An excavator's quick coupler picks up a rail-lifting attachment by two cross pins, and this is one of them. The coupler's jaws take a 45 mm pin and fill the 165 mm between two upright plates, so nothing may stand proud on the plates' inner faces. Each plate is 16 mm thick with a 45.1 mm hole, and the pin must stay fixed in both. At proof load the attachment and its rail weigh about 1,700 kg, and one pin may have to carry all of it while the coupler wears on its surface outdoors. We need 50 a year.

The diameter is given, so strength only needs a check. With 16.7 kN at mid-span between plate centres 181 mm apart, bending is 16,700 × 181 / 4 / 8,946 = 84 MPa. Plain steel would carry that. The coupler's jaws rub on the pin, though, so I use quenched and tempered 42CrMo4, bought as ground bar, which needs only facing and chamfering.

The length is 235 mm: 165 between the plates, two thicknesses of 16, and a 19 mm stub beyond each plate. The stubs give room for a fillet weld outside the plates, which leaves the inner faces clean for the coupler. This steel must be preheated for that weld. A 2 mm chamfer at each end leads the pin through both holes.

CAD program (build123d, mm):

```python
"""Hitch pin."""

from build123d import *

HITCH_PIN_D = 45
HITCH_GAP = 165
HITCH_CHAMFER = 2
HITCH_STUB = 19
HITCH_T = 16
HITCH_FACE = HITCH_GAP / 2 + HITCH_T
HITCH_PIN_L = 2 * (HITCH_FACE + HITCH_STUB)
ON_FLOOR = (Align.CENTER, Align.CENTER, Align.MIN)

with BuildPart() as pin:
    Cylinder(HITCH_PIN_D / 2, HITCH_PIN_L, align=ON_FLOOR)
    chamfer(pin.edges().filter_by(GeomType.CIRCLE), HITCH_CHAMFER)

result = pin.part
```
